- In a soil sampler, shuts and opens two claws and then pushes the soil out, all with one stroke of 30 mm.
- Datum: the wrist's axis, from which distances count toward the tip at 175 mm.
- It slides between two bare aluminium cheeks, 16.2 mm apart; their slot's floor, at 96 mm, has 5.5 mm corners.
- The shut claws' inner faces are 16.6 mm apart.
- Each claw has a toe of 1.5 mm radius at 129 mm, sprung inward. The claws are shut with the toes 15.8 mm apart, and open at 9 mm. They must be open after 10 mm of stroke.
- The actuator's M4 rod ends at 103 mm when drawn back, and pushes with 20 N, 40 N at most.
- Abrasive dust, no grease. One a year.

It must slide dry on bare aluminium with grit about, so it is milled from acetal. At 40 N strength hardly matters.

The head is 15.8 x 15.9 mm and nearly fills the chamber. Its flanks, from 128 to 143 mm, hold the toes apart and so lock the claws while the piston is back. Behind them, ramps fall over 6 mm to a stem 9 mm thick. After 10 mm of stroke the toes lie on the stem, and the claws are open before the soil moves far. At full stroke the face stands at 173 mm, 2 mm short of the tip, so little soil stays behind.

The last 10 mm of the stem are cut to 9 mm square, as the full width would strike the slot's rounded floor. An M4 thread in its end takes the rod. Blends of 10 mm lead from stem to ramp.

CAD program (CadQuery, mm):

```python
"""Soil piston. Its head fills the chamber, and the ramps behind the head shut the claws as it draws back."""

import cadquery as cq

PITCH = {2: 0.4, 3: 0.5, 4: 0.7, 5: 0.8, 6: 1, 8: 1.25, 10: 1.5, 12: 1.75}
CUTTER_BLEND = 10
SOCKET_FLOOR = 33
PUSHER_L = 60
PUSHER_END = SOCKET_FLOOR + 1 + PUSHER_L
CLAW_W = 15.9
TOE_Z = 129
RAM_HALF = 7.9
STEM_HALF = 4.5
RAMP_L = 6
RAM_FACE = 143
STEM_END, STEM_L = PUSHER_END + 3, 10


def mirrored(half):
    """The whole run of points from its right half."""
    return [(-x, z) for x, z in reversed(half)] + list(half)


def tapped(body, face, origin, size, depth):
    """A blind tapped hole into the face at the origin, with the tap drill's run-out."""
    drill = round(size - PITCH[size], 2)
    body = body.faces(face).workplane(origin=origin).hole(size, depth)
    return body.faces(face).workplane(origin=origin).hole(drill, depth + 2 * PITCH[size])


flank = TOE_Z - 1
ramp_end = flank - RAMP_L
side = mirrored([(RAM_HALF, RAM_FACE), (RAM_HALF, flank), (STEM_HALF, ramp_end), (STEM_HALF, STEM_END)])

piston = (
    cq.Workplane("XZ")
    .polyline(side)
    .close()
    .extrude(CLAW_W / 2, both=True)
    .edges("|Y")
    .edges(cq.selectors.BoxSelector((-STEM_HALF - 1, -1, ramp_end - 1), (STEM_HALF + 1, 1, ramp_end + 1)))
    .fillet(CUTTER_BLEND)
)

stem_flats = (
    cq.Workplane("XY", origin=(0, 0, STEM_END))
    .pushPoints([(0, hand * (STEM_HALF + CLAW_W / 2)) for hand in (-1, 1)])
    .box(CLAW_W, CLAW_W, STEM_L, centered=(True, True, False))
)
piston = piston.cut(stem_flats)
piston = tapped(piston, "<Z", (0, 0, STEM_END), 4, 8)

result = piston
```
